A display cabin with fast rotors must stop when its lid is lifted. An inductive switch at the top of the post behind the rotors senses the steel lid. This part holds the switch, and should let a fitter set it on the bench and take it out upward.

Datum: centre of the post's top face.
- The post's top is 40 mm square, with a 23 mm bore in the middle. It has M6 threads at (13, 13) and (-13, -13) mm, and M4 threads at (13, -13) and (-13, 13) mm.
- The lid's underside is 8 mm above the datum. Two M6 screws pull it down toward the post through the M6 threads, and it must bear on something solid.
- Switch: flush type with 4 mm range, M12 x 1 thread over its full 55 mm, with a lock nut 18 mm across flats and 6 mm thick. Its face belongs 1 mm below the lid.
- Vibration from the rotors; indoor air.
- One per cabin, 100 a year.

The lid's screws clamp straight through this part, so it is a solid block that fills the 8 mm between post and lid: 6061 aluminium, 40 x 40 mm with 4 mm corners. The outline is cut by laser. The holes are then drilled, counterbored, countersunk and tapped in a jig.

The middle has an M12 x 1 thread, which holds the switch by seven turns. Turning it sets the 1 mm gap, and the lock nut underneath holds it against vibration. The nut measures 20.8 mm over its corners and passes the post's 23 mm bore, so switch, nut and plate lift out as one and the setting is kept.

A flush switch must have no metal round it ahead of its face. In a plain top face, the switch's face would lie 1 mm down in the thread; it could take the aluminium rim for the lid and let the rotors run on when the lid is lifted. So the top face has a recess 24 mm in diameter and 1 mm deep round the thread, and the switch's face is level with its floor. The recess clears the screw holes and leaves the seven turns. On the bench, the switch must then be off with no lid over it.

Two 6.6 mm holes on one diagonal let the lid's screws through. On the other diagonal, two countersunk 4.5 mm holes take M4 screws that hold the plate while the lid is off. Their heads lie flush, since the lid rests on this face.

The part in build123d (millimetres):

```python
"""Switch plate. The cover switch is set and locked in it on the bench, and lifts out of the pole with it"""

from build123d import *

CLEAR = {3: 3.4, 4: 4.5, 5: 5.5, 6: 6.6, 8: 9}  # ISO 273, medium
POLE_W = 40
POLE_R = 4
HEAD_SCREWS = 26
SWITCH_PLATE_T = 8
SWITCH_D = 12
SWITCH_GAP = 1  # from the lid down to the switch's face
SWITCH_RECESS_D = 24
SUNK_HEAD = {3: 6.72, 4: 8.96}  # ISO 10642


def pair(pitch, at=(0, 0)):
    """Two points side by side."""
    return [(at[0] + side * pitch / 2, at[1]) for side in (-1, 1)]


LID_HOLES, SWITCH_PLATE_HOLES = ([(x, side * x) for x, _ in pair(HEAD_SCREWS)] for side in (1, -1))  # on the pole head's diagonals

with BuildPart() as plate:
    with BuildSketch():
        RectangleRounded(POLE_W, POLE_W, POLE_R)
    extrude(amount=SWITCH_PLATE_T)
    with Locations(*LID_HOLES):
        Hole(CLEAR[6] / 2)
    with Locations((0, 0, SWITCH_PLATE_T)), Locations(*SWITCH_PLATE_HOLES):
        CounterSinkHole(CLEAR[4] / 2, SUNK_HEAD[4] / 2, counter_sink_angle=90)
    with Locations((0, 0, SWITCH_PLATE_T)):  # the recess leaves no metal round the switch ahead of its face
        CounterBoreHole(SWITCH_D / 2, SWITCH_RECESS_D / 2, SWITCH_GAP)  # M12 x 1, IEC 60947-5-2

result = plate.part
```
